- Latches a five-way air plug in its socket. The user pushes the plug in and pulls it out by hand, with no button.
- Datum: y = 0 at the seated plug's front face, y outward; z = 0 on top of a steel plate inside the housing; x = 0 on the latch's centre line.
- The plate carries the part. It ends at y = -4.1 and has two 2.4 mm holes at x = ±3.5, y = -12, for 2.2 mm tapping screws from below.
- The plug's top is at z = -2. It has a groove 1.1 mm deep at y = 7, and a sloping nose.
- The slot through the socket and the plug's groove are both 15 mm wide.
- Keep within 8 mm above the plate.
- Air pushes the plug out with 6 N. It should come free at 15 to 35 N, seal friction included.
- Thousands of cycles indoors. 36,000 a year.

With no button to press, the latch has to spring over the plug both ways, so I make it one leaf with a tooth. POM suits it: it springs back after many cycles and slides well on plastic.

The leaf is 14 mm wide and 1.6 mm thick, and free for 14 mm from its root to the tooth. The tooth must rise 1.05 mm to clear the plug's top. That strains the root by 1.5 x 1.6 x 1.05 / 14² = 1.3%, mild for POM. Halving the free length would make it four times as much. But the corner under the leaf's root is on the side that is stretched, and if it were sharp, the strain there could be twice the 1.3%: a crack could start within thousands of cycles. So this corner has a radius of 0.8 mm, half the leaf's thickness, which leaves about a third more than the 1.3%, or 1.7%, still mild for POM; the 1 mm gap under the leaf has room for it.

The tooth slopes on both sides: 45° toward the incoming plug, and about 58° on the side that holds it. With the seals I estimate 25 N in or out, four times the air's push; this is to be tested.

The foot lies on the plate, and the leaf runs 1 mm above it. Two round bosses on the foot give the screws their thread length.

The model, in CadQuery:

```python
"""Hook. A leaf whose tooth drops into the plug's groove. With the O-rings, about 25 N push the plug in or pull it out; the air pushes with 6.
The brief's datum lies at y = 84, z = 35.5 here."""

import math
import cadquery as cq

SIDES = (-1, 1)
DRAFT = 0.7
SMALL_PILOT = 1.75
SMALL_BOSS_D = 4.4
AIR_Z = 27.5
SOCKET_Y = 84  # the plug's face stops here
BANK_H = 13
PLATE_Z = AIR_Z + BANK_H / 2
PLATE_T = 1.5
PLUG_H = 12
HOOK_W = 14
HOOK_T = 1.6
HOOK_Y = (63, 77)
CATCH_Y = 7
CATCH_DEPTH = 1.1
HOOK_LEAF_Z, HOOK_SCREWS = PLATE_Z + PLATE_T + 1, [(s * 3.5, 72) for s in SIDES]


def post(x, y, root, tip, d, taper=DRAFT):
    """A round boss or hole, d across at its tip and wider toward its root."""
    height = abs(tip - root)
    root_r = d / 2 + height * math.tan(math.radians(taper))
    return cq.Solid.makeCone(root_r, d / 2, height, cq.Vector(x, y, root), cq.Vector(0, 0, 1 if tip > root else -1))


(rear, root), base, tooth = HOOK_Y, PLATE_Z + PLATE_T, SOCKET_Y + CATCH_Y
leaf, tip = HOOK_LEAF_Z, AIR_Z + PLUG_H / 2 - CATCH_DEPTH + 0.05
latch = (
    cq.Workplane("YZ")
    .polyline([(rear, base), (root - 0.2, base), (root, leaf), (tooth - 1.5, leaf), (tooth - 1.28, tip + 1.05), (tooth - 0.62, tip), (tooth + 0.2, tip), (tooth + 1.4, tip + 1.2), (tooth + 1.5, leaf), (tooth + 1.45, leaf + HOOK_T), (rear, leaf + HOOK_T)])
    .close()
    .extrude(HOOK_W / 2, both=True)
    .edges("|X")
    .edges(cq.selectors.NearestToPointSelector((0, root, leaf)))
    .fillet(HOOK_T / 2)  # the corner under the leaf's root is stretched as the tooth rises
)
for x, y in HOOK_SCREWS:
    latch = latch.union(post(x, y, leaf, base + 5.6, SMALL_BOSS_D + 0.2))
    latch = latch.cut(post(x, y, base + 6, leaf, SMALL_PILOT - 0.1, taper=0.55))
    latch = latch.cut(post(x, y, base, leaf, SMALL_PILOT - 0.1, taper=8))  # lead-in

result = latch
```
